The hub carries the tyre of a robot vacuum's drive wheel and links it to the drive shaft. Distances run inward from the shaft's outer end.

- Shaft: steel hexagon, 4.3 mm across flats, 8.4 mm long, its end chamfered at 45° down to 4 mm, threaded for an M2.5 screw with a 5 mm head 2.1 mm high, on a washer of 6 x 0.5 mm. The head may not stand out of the wheel.
- Bearing: starts at 8.4 mm; inner ring 5 to 6.9 mm across. Only that ring may be touched. The gearbox leaves a 9.4 mm hole in front of it, in a boss 14.2 mm across whose face is at 7.1 mm.
- Gear pin: its boss on the gearbox, 6 mm across and 16 mm off the axle, reaches out to 6.9 mm.
- Gearbox guard: a ring, 49.7 to 52.5 mm across, whose lip is at 8.6 mm and its floor at 11.6 mm. Hair must not reach the bearing.
- TPU tyre moulded round the rim: 58.5 mm bore, from -2.9 to 13.1 mm.
- Loads: 0.4 N m, 15 N steady, 100 N at times.
- 300,000 a year.

The hexagon is small for 0.4 N m. Its flanks bear about 400 / (2 × 7.7 × 1.24²) = 16.9 MPa, with 1.24 mm as half a flank and 7.7 mm as the length that the chamfers of shaft and socket leave. That calls for a stiff plastic, so the hub is moulded in PA6 with 30% glass. The socket is 0.06 mm tight, which takes out the play when the drive reverses.

The washer seats on the shaft's steel end, level with the floor of its well, so the screw's preload doesn't rest on plastic that creeps. At the other end the boss narrows to 6.9 mm and touches the inner ring alone.

A 1.8 mm web with eight ribs, 7 mm high, joins boss and rim. The ribs end at 5.9 mm, 1 mm short of the gear pin's boss. The rim is hollow and passes over the gearbox guard with a 0.7 mm gap. A second ring, 47.6 mm across, stands inside the guard and overlaps it by 2.2 mm, so hair has to turn twice.

Ten keys, 8 mm wide and 1 mm high, lie round the middle of the rim and lock the tyre both ways.

The model, in CadQuery:

```python
"""Hub, about the axle. z runs inward from the hub's outer face, which lies 2.9 mm outside the shaft's end.

WHEEL_Z, SHAFT_Z and WHEEL_BEARING_Z are places in the whole drive module; only their differences count here.
"""

import math
import cadquery as cq

CORE_DRAFT = 0.75  # degrees, on the hub's rim, rings, boss, ribs and screw well
PIVOT = (0, 0)
RING_T = 1.4
WHEEL_BEARING = (5, 6.9, 11, 5)
WHEEL_BEARING_Z = 21.8
SHAFT_Z = 13.4
SHAFT_HEX = 4.3
WASHER = (2.7, 6, 0.5)  # ISO 7089 M2.5: bore, outside, thickness
WHEEL_Z, WHEEL_W = 10.5, 16
RIM_D = 58.5
RIM_T = 2.3
HUB_WEB, HUB_BOSS_D, HUB_RIBS, RIB_T, RIB_H = 1.8, 9.6, 8, 1.1, 7
HUB_NECK_D, HEX_GRIP = 8.6, 0.06  # where the hub enters the case, and its press on the hexagon
HUB_RING_D, HUB_RING_H, HUB_KEYS, KEY_W, KEY_H, KEY_T = 47.6, 13.7, 10, 8, 1, 2  # labyrinth ring, and keys in the tyre


def tan(angle):
    return math.tan(math.radians(angle))


def peg(at, d, z0, z1, angle=CORE_DRAFT):
    """A round boss or core pin, d across at z0, narrowing toward z1."""
    high = abs(z1 - z0)
    way = cq.Vector(0, 0, math.copysign(1, z1 - z0))
    return cq.Solid.makeCone(d / 2, d / 2 - high * tan(angle), high, cq.Vector(*at, z0), way)


def hub_keys():
    """Ridges on the rim that key it in the tyre."""
    return (
        cq.Workplane("XY", origin=(0, 0, WHEEL_W / 2))
        .polarArray(RIM_D / 2, 0, 360, HUB_KEYS)
        .box(2 * KEY_H, KEY_W, KEY_T)
    )


socket, boss_top = SHAFT_Z - WHEEL_Z, WHEEL_BEARING_Z - WHEEL_Z
hub = (
    cq.Workplane(obj=peg(PIVOT, RIM_D, WHEEL_W / 2, WHEEL_W))
    .union(peg(PIVOT, RIM_D, WHEEL_W / 2, 0))
    .cut(peg(PIVOT, RIM_D - 2 * RIM_T, WHEEL_W, HUB_WEB))
    .faces(">Z")
    .edges(cq.selectors.RadiusNthSelector(0))
    .chamfer(0.5)
)

# keys in the tyre, labyrinth ring, boss and ribs
rib_length = (RIM_D - HUB_BOSS_D) / 2
ribs = (
    cq.Workplane("XY", origin=(0, 0, HUB_WEB))
    .polarArray(HUB_BOSS_D / 2 - 1 + rib_length / 2, 0, 360, HUB_RIBS)
    .rect(rib_length, RIB_T + 0.1)
    .extrude(RIB_H, taper=CORE_DRAFT)
)
hub = (
    hub.union(hub_keys())
    .union(peg(PIVOT, HUB_RING_D, HUB_WEB, HUB_RING_H))
    .cut(peg(PIVOT, HUB_RING_D - 2 * RING_T + 0.4, HUB_RING_H, HUB_WEB))
    .union(ribs)
    .union(peg(PIVOT, HUB_BOSS_D, HUB_WEB, HUB_WEB + RIB_H + 0.4))
    .union(peg(PIVOT, HUB_NECK_D, HUB_WEB, boss_top - 0.4))
    .union(peg(PIVOT, WHEEL_BEARING[1], boss_top - 0.4, boss_top))  # it bears on the inner ring alone
)

# hexagon socket, and the well for washer and screw
hexagon = (
    cq.Workplane("XY", origin=(0, 0, socket))
    .polygon(6, (SHAFT_HEX - HEX_GRIP) / math.cos(math.pi / 6))
    .extrude(boss_top - socket)
)
hub = (
    hub.cut(hexagon)
    .cut(peg(PIVOT, WHEEL_BEARING[0] + 0.4, boss_top, boss_top - 0.7, 45))
    .cut(peg(PIVOT, WASHER[1] + 0.4, 0, socket))
)

result = hub
```
